Chips and coolant strike the palm of this gripper first. The plate closes the chamber behind it and squeezes a gasket. Depths run from the palm face, positions from the axis; jaws point to 90°, 210° and 330°.
- Housing recess, 2.66 mm deep: three arms 38.4 mm wide, flat webs between them at radius 30.2, blended with 22.3 mm radii. The arms end at covers, radius 40.6.
- From radius 38.6 outward, and round the deep part's corners, which have 5 mm radii, the recess is only 1.2 mm deep.
- The plate sits flush and on metal; a 1 mm gasket beside it is squeezed to 0.8 mm.
- M4 threads: three at radius 12.6, at 30°, 150° and 270°; six at 33.7 mm along the jaws, 13.8 mm to either side.
- Optional ejector pins slide in 9.5 mm guide bores at radius 22, and 14 mm bolt channels lie at radius 35, all at 30°, 150° and 270°.
- 500 a year.

Stainless 304 resists coolant and takes knocks from chips. The shape is flat, so 3 mm sheet is ground to 2.66 mm, which isn't a stock thickness, and a laser cuts the outline; holes are then drilled and countersunk in a jig, and the plate is tumbled.

It fills the recess depth at 2.66 mm. An M4 countersink takes 2.05 mm of that, which leaves 0.6 mm of straight hole beneath. Nine countersunk screws keep the palm smooth and press the gasket close to the chamber as well as at the arm ends.

The outline stays 0.4 mm inside the recess all round, so a laser edge needs no finishing cut. Where the recess becomes shallow, the arm ends are milled down to 1 mm and pass over the step with 0.2 mm to spare. Small bites at the webs continue the bolt channels. The ejector holes are 9.9 mm right through, which clears the guide bores behind them by 0.2 mm a side. At 9.5 mm they would be no wider than those bores, and a plate that sits 0.1 mm off centre would rub on the pins. They have no chamfer, because the inner screws' countersinks are only 0.15 mm away at the palm face; tumbling breaks the edge.

CAD program (CadQuery, mm):

```python
"""Palm plate."""

from math import cos, radians, sin
import cadquery as cq

FRONT = 270
JAW_ANGLES = (90, 210, 330)
WEB_ANGLES = (FRONT, 30, 150)
CLEAR = {3: 3.4, 4: 4.5, 5: 5.5, 6: 6.6}  # ISO 273 medium holes
SUNK_HEAD_D, SUNK_RIM = 8, 0.3  # DIN 7991 M4
ARM_W = 43
WEB_R, WEB_BLEND = 32.5, 20
SEAT_R = 40.6
CHANNEL_D = 14
BOLT_R = 35  # three M6 bolts, each centred in its channel
RIM_W = 2.3
EJECTOR_D, EJECTOR_R = 9.5, 22  # guide bores for the optional ejector star
PLATE_T, PLATE_PLAY, EJECTOR_PLAY = 2.66, 0.4, 0.2  # the ejector holes clear the guide bores by their play on each side
SILL_R, SILL_H, SILL_PLAY, SILL_CORNER = 38.6, 1.2, 0.2, 5  # a sill over each rebated end of the plate carries the cover's O-ring
PALM_INNER_R, PALM_OUTER_R, PALM_OUTER_SPAN = 12.6, 33.7, 27.6


def polar(r, angle, across=0):
    a = radians(angle)
    return (r * cos(a) - across * sin(a), r * sin(a) + across * cos(a))


BOLTS = [polar(BOLT_R, a) for a in WEB_ANGLES]
EJECTORS = [polar(EJECTOR_R, a) for a in WEB_ANGLES]
PALM_SCREWS = [polar(PALM_INNER_R, a) for a in WEB_ANGLES] + [polar(PALM_OUTER_R, a, side * PALM_OUTER_SPAN / 2) for a in JAW_ANGLES for side in (-1, 1)]


def from_axis(edge):
    c = edge.Center()
    return (c.x**2 + c.y**2) ** 0.5


def three_arms(inset, reach, height):
    """Three arms, and the flat webs that blend into them."""
    half, web = ARM_W / 2 - inset, WEB_R - inset
    root = (web - half * sin(radians(60))) / cos(radians(60))
    corners = [polar(r, a, t) for a in JAW_ANGLES for r, t in ((root, -half), (reach, -half), (reach, half), (root, half))]
    return (
        cq.Workplane("XY")
        .polyline(corners)
        .close()
        .extrude(height)
        .edges("|Z")
        .sort(from_axis)[:6]
        .fillet(WEB_BLEND + inset)
    )


plate = (
    three_arms(RIM_W + PLATE_PLAY, SEAT_R - PLATE_PLAY, PLATE_T)
    .pushPoints(BOLTS)
    .circle(CHANNEL_D / 2)
    .cutBlind(PLATE_T)
)

# Rebates for the sills
within_sills = (
    three_arms(RIM_W + PLATE_PLAY, SILL_R - PLATE_PLAY, 2 * PLATE_T)
    .edges("|Z")
    .sort(from_axis)[-6:]
    .fillet(SILL_CORNER - PLATE_PLAY)
)
rebates = (
    cq.Workplane("XY", origin=(0, 0, SILL_H - SILL_PLAY))
    .polarArray(SILL_R - SILL_CORNER, JAW_ANGLES[0], 360, 3)
    .rect(2 * SILL_CORNER, ARM_W, centered=(False, True))
    .extrude(PLATE_T)
    .cut(within_sills)
)
plate = plate.cut(rebates)

plate = (
    plate.pushPoints(EJECTORS)
    .circle(EJECTOR_D / 2 + EJECTOR_PLAY)
    .cutBlind(PLATE_T)
)

# The palm screws are sunk into the underside; the YX plane faces down, with x and y swapped
result = (
    plate.copyWorkplane(cq.Workplane("YX"))
    .pushPoints([(y, x) for x, y in PALM_SCREWS])
    .cskHole(CLEAR[4], SUNK_HEAD_D + 2 * SUNK_RIM, 90)
)
```
